- Gear on a micro servo that turns a robot's tool mount.
- Datum: servo shaft, z = 0 on the seat of the servo's tabs. The shaft's brass spline, 4.8 mm with 21 teeth, runs from z = 11 to 14 and has an M2 thread in its end for a 5 mm screw.
- Mating wheel: module 1, 18 teeth, 20° pressure angle, teeth 1.42 mm thick at the pitch circle, from z = 11.5 to 16.5. Centre distance 18.1 mm.
- The servo's own sensor must read the tool's angle, turn for turn.
- Neighbouring parts leave a radius of 11 mm free.
- Torque: 0.34 N m at stall, a quarter of that in running. Dry and indoors.
- 20 a year.

Turn for turn means equal gears, so this one also has 18 teeth of module 1 and is 20 mm across. Its teeth are thinned for 0.3 mm of backlash, since a print's flanks vary.

At stall the tooth force is 0.34 / 0.009 = 38 N. On 4.5 mm of face that bends a tooth to roughly 35 MPa. PA12 breaks at about 45 MPa, so it survives a jam, and running loads are a quarter of that.

Sintering the gear saves cutting a tiny spline. The socket is 2.5 mm deep with 21 teeth, which print blurred; the brass spline cuts them clean as the M2 screw draws the gear down. Above the socket, 2 mm of solid floor with a 2.4 mm hole takes the screw's head.

The part in CadQuery (millimetres):

```python
"""Wrist pinion. In its servo's frame."""

import math
import cadquery as cq

SMALL_CLEAR = 2.4
MICRO_SPLINE_D, MICRO_SPLINE_TEETH, MICRO_SPLINE_TOP, MICRO_SEAT = 4.8, 21, 14, 46
MODULE, TEETH, BACKLASH, GEAR_X, GEAR_W = 1, 18, 0.3, 57.5, 4.5  # one to one, so that the servo's angle is the flange's


def polar(radius, angle):
    return radius * math.cos(math.radians(angle)), radius * math.sin(math.radians(angle))


def spline_section(diameter, teeth, z):
    points = [polar(diameter / 2 - 0.25 * (k % 2), 180 * k / teeth) for k in range(2 * teeth)]
    return cq.Workplane("XY", origin=(0, 0, z)).polyline(points).close()


def gear_section(teeth, z):
    """Involute teeth, 20 degrees; one stands on +x."""
    pressure, pitch = math.radians(20), MODULE * teeth / 2
    base, root, tip = pitch * math.cos(pressure), pitch - 1.25 * MODULE, pitch + MODULE
    involute = lambda a: math.tan(a) - a
    thick = (MODULE * math.pi - BACKLASH) / 2
    half = lambda r: math.degrees(thick / (2 * pitch) + involute(pressure) - involute(math.acos(base / max(r, base))))
    radii = [base + (tip - base) * (k / 4) ** 1.5 for k in range(5)]
    section = cq.Workplane("XY", origin=(0, 0, z)).moveTo(*polar(root, -half(base)))
    for k in range(teeth):
        a, step = 360 * k / teeth, 360 / teeth
        section = (
            section.lineTo(*polar(base, a - half(base)))
            .spline([polar(r, a - half(r)) for r in radii[1:]], includeCurrent=True)
            .threePointArc(polar(tip, a), polar(tip, a + half(tip)))
            .spline([polar(r, a + half(r)) for r in radii[-2::-1]], includeCurrent=True)
            .lineTo(*polar(root, a + half(base)))
            .threePointArc(polar(root, a + step / 2), polar(root, a + step - half(base)))
        )
    return section.close()


low = GEAR_X - MICRO_SEAT
piece = gear_section(TEETH, low).extrude(GEAR_W)
# teeth this fine print blurred, and the brass spline cuts them clean as its screw draws it in
piece = piece.cut(spline_section(MICRO_SPLINE_D, MICRO_SPLINE_TEETH, low).extrude(MICRO_SPLINE_TOP - low))
piece = piece.cut(cq.Workplane("XY", origin=(0, 0, low)).circle(SMALL_CLEAR / 2).extrude(GEAR_W))

result = piece
```
